- Carries clamping force from a ring nut down a deep bore to the outer ring of a pinion's bearing pair.
- Datum: the wrist housing's flange face, depth measured inward.
- Ring nut's end face at 30 mm, 27 to 31.5 across.
- Bearing's outer ring at 109 mm, 21 to 32 across.
- Housing bore between them: 32.5. The housing is aluminium.
- A lock nut 25 mm across turns inside, at 104 to 109 mm.
- Pinion thrust 1.2 kN, 2.4 at peak, either way.
- The wrist warms by some 40 K in work. The clamping must not slacken.
- In grease. Needed: 6,000 a year.

What matters is the long grip: 79 mm of sleeve shut inside an aluminium housing. A steel sleeve would grow less than the housing by 79 × 11 × 10⁻⁶ × 40 = 0.035 mm at 40 K, and the bearings would come loose. So the sleeve is aluminium too, and both grow together. The bearing pair, 18 mm long, is steel and still lags by 18 × 11 × 10⁻⁶ × 40 = 0.008 mm. That costs at most 0.008 / 79 × 70,000 × 247 = 1,800 N of clamping. With the peak thrust of 2.4 kN that makes 4.2 kN, so the ring nut must be tightened to at least 5 kN.

It is a plain bush turned from tube. The outside is 32.3 mm, which slides into the 32.5 bore with 0.2 mm of play. The inside is 27 mm, which clears the turning lock nut by 1 mm all round and matches the ring nut's face. That leaves 247 mm² of section, so the peak thrust of 2.4 kN adds only about 10 MPa. All edges have 0.3 mm chamfers, so that no burr holds the faces apart.

CAD program (build123d, mm):

```python
"""Pinion sleeve. Leads the ring nut's force to a pinion's bearings; it grows with the housing as the wrist warms."""

import math
from typing import NamedTuple
from build123d import *

class Hypoid(NamedTuple):
    """A ring gear and its pinion. lead: negative for a left hand; offset: of the pinion's axis, to its left as seen on the ring's teeth;
    rim: the radii between which the teeth are cut; apex: from the pinion's tail to the ring's axis; toward: the ring's side of the pinion, from its keyway."""
    teeth: int
    starts: int
    lead: float
    d: float
    offset: float
    rim: tuple
    length: float
    apex: float
    toward: float


J5_SET = Hypoid(45, 1, 4.3, 12, -27.5, (30.5, 45), 58, 76, 180)
PINION_TAIL = 10
FORE_X1 = -185
PLATE_T = 10
WRIST_X0 = FORE_X1 + PLATE_T
SHAFT_SHOULDER = -J5_SET.apex - WRIST_X0
PAIR_DEPTH, SLEEVE_DEPTH, SLEEVE_ROOM = SHAFT_SHOULDER + PINION_TAIL, 30, 32.5  # two depths from the wrist's flange, and the diameter of the housing's bore


def bends(points):
    """For each corner (x, y, radius): where its arc starts, its middle, where it ends, and the radius (positive to the left)."""
    out = []
    for before, here, after in zip(points[-1:] + points[:-1], points, points[1:] + points[:1]):
        p, r = Vector(here[:2]), here[2] if len(here) > 2 else 0
        u, v = (Vector(before[:2]) - p).normalized(), (Vector(after[:2]) - p).normalized()
        half = math.radians(u.get_angle(v)) / 2
        out.append((p + u * (r / math.tan(half)), p + (u + v).normalized() * (r / math.sin(half) - r), p + v * (r / math.tan(half)), math.copysign(r, v.cross(u).Z)) if r else (p, p, p, 0))
    return out


def outline(points, on=Plane.XY):
    """A sketch through corners (x, y) or (x, y, radius)."""
    arcs, edges = bends(list(points)), []
    for (a, m, b, r), following in zip(arcs, arcs[1:] + arcs[:1]):
        edges += [Edge.make_three_point_arc(a, m, b)] if r else []
        edges += [Edge.make_line(b, following[0])] if (following[0] - b).length > 1e-5 else []
    return on * Face(Wire(edges))


def spun(profile, on=Plane.XY, mode=Mode.ADD):
    """A profile of (radius, height) or (radius, height, fillet), revolved about the plane's normal."""
    revolve(outline(profile, Plane(on.origin, x_dir=on.x_dir, z_dir=-on.y_dir)), Axis(on.origin, on.z_dir), mode=mode)


def chamfered(steps):
    """A turned profile from (diameter, z) or (diameter, z, chamfer)."""
    points, out = [Vector(s[0] / 2, s[1]) for s in steps], []
    for k, (p, step) in enumerate(zip(points, steps)):
        out += [p + (points[(k + way) % len(points)] - p).normalized() * step[2] for way in (-1, 1)] if len(step) > 2 else [p]
    return [(round(p.X, 4), round(p.Y, 4)) for p in out]


def bush(bore, d, z0, z1):
    return chamfered([(bore, z0, 0.3), (d, z0, 0.3), (d, z1, 0.3), (bore, z1, 0.3)])


SLEEVE_PROFILE = bush(27, SLEEVE_ROOM - 0.2, SLEEVE_DEPTH, PAIR_DEPTH)

with BuildPart() as sleeve:
    spun(SLEEVE_PROFILE)

result = sleeve.part
```
